Pilots tell which way a drone points by lights under its four arms. This part covers one set of lights.

- It fills a notch across the arm's underside, 24 mm long, 11 mm wide and 2.2 mm deep, and should continue the arm's outline.
- The notch's floor is 1.1 mm thick and has a 13.2 x 4.4 mm window in the middle. Two 1.9 mm holes lie 9 mm to each side of the centre.
- On the far side of the floor lies a light board, 0.8 mm thick, with 2.0 mm holes in line with those. Nothing else positions it lengthwise.
- The light should spread, not show as separate points.
- It is knocked in landings on grass and gravel.
- All four places take the same part: 200,000 a year.

One part does two jobs here: it spreads the light and places the board behind it. Milky polycarbonate suits both, as it diffuses light and withstands knocks.

The body is 23.8 x 11 x 2.2 mm, so it fills the notch with 0.1 mm at each end and lies level with the arm. Its sides have 2° of draft, and the outer edges are rounded by 0.4 mm so that grass does not catch them.

Two pegs, 1.8 mm across and 18 mm apart, stand on the inner face. They are 2.4 mm long: 1.1 mm passes the arm's floor, 0.8 mm the board, and 0.5 mm with a chamfer remains to lead the board on. Glue on the pegs holds the lens, away from the window. It is symmetrical end to end, so it fits all four arms and either way round.

CAD program (build123d, mm):

```python
"""Arm lens."""

import math
from build123d import *

DRAFT = 0.7
ARM_W = 11
LENS_L = 24
LENS_H = 2.2
LENS_PEGS = 18
PEG_D = 1.8
PEG_H = 2.4


def corners(points):
    """For each corner of an outline: its point, its radius and the two ways along its sides."""
    flat = [Vector(p[0], p[1]) for p in points]
    return [(p, q[2] if len(q) > 2 else 0, (flat[k - 1] - p).normalized(), (flat[(k + 1) % len(flat)] - p).normalized()) for k, (p, q) in enumerate(zip(flat, points))]


def outline(points):
    """A face on z = 0 from corners (x, y) or (x, y, radius)."""
    arcs = []
    for p, r, back, on in corners(points):
        half = math.radians(back.get_angle(on)) / 2
        arcs.append((p + back * (r / math.tan(half)), p + (back + on).normalized() * (r / math.sin(half) - r), p + on * (r / math.tan(half))) if r else (p, None, p))
    edges = []
    for (a, mid, b), after in zip(arcs, [*arcs[1:], arcs[0]]):
        edges += [Edge.make_three_point_arc(a, mid, b)] if mid else []
        edges += [Edge.make_line(b, after[0])] if (after[0] - b).length > 1e-6 else []
    return Face(Wire(edges))


def oblong(x0, x1, y0, y1, r=0):
    return [(x0, y0, r), (x1, y0, r), (x1, y1, r), (x0, y1, r)]


def drafted(shape, z0, z1, angle=DRAFT):
    """An outline or face, true at z0, drawn to z1 and narrowing by the angle."""
    face = shape if isinstance(shape, Face) else outline(shape)
    solid = Solid.extrude(face.moved(Pos(0, 0, z0)), (0, 0, z1 - z0))
    sides = [f for f in solid.faces() if abs(f.normal_at().Z) < 0.5]
    return solid.draft(sides, Plane((0, 0, z0), z_dir=(0, 0, z1 - z0)), angle) if angle else solid


def level(part, z):
    """The flat faces of a part that lie at height z."""
    return part.faces().filter_by(Plane.XY).filter_by_position(Axis.Z, z - 0.001, z + 0.001)


def rim_at(part, z):
    return [edge for face in level(part, z) for edge in face.outer_wire().edges()]


with BuildPart() as lens:
    add(drafted(oblong(-LENS_L / 2 + 0.1, LENS_L / 2 - 0.1, -ARM_W / 2, ARM_W / 2, 0.5), LENS_H, 0, 2))
    fillet(rim_at(lens.part, 0), 0.4)
    with Locations(*((side * LENS_PEGS / 2, 0, LENS_H) for side in (1, -1))):
        Cylinder(PEG_D / 2, PEG_H, align=(Align.CENTER, Align.CENTER, Align.MIN))
    chamfer(rim_at(lens.part, LENS_H + PEG_H), 0.3)

result = lens.part
```
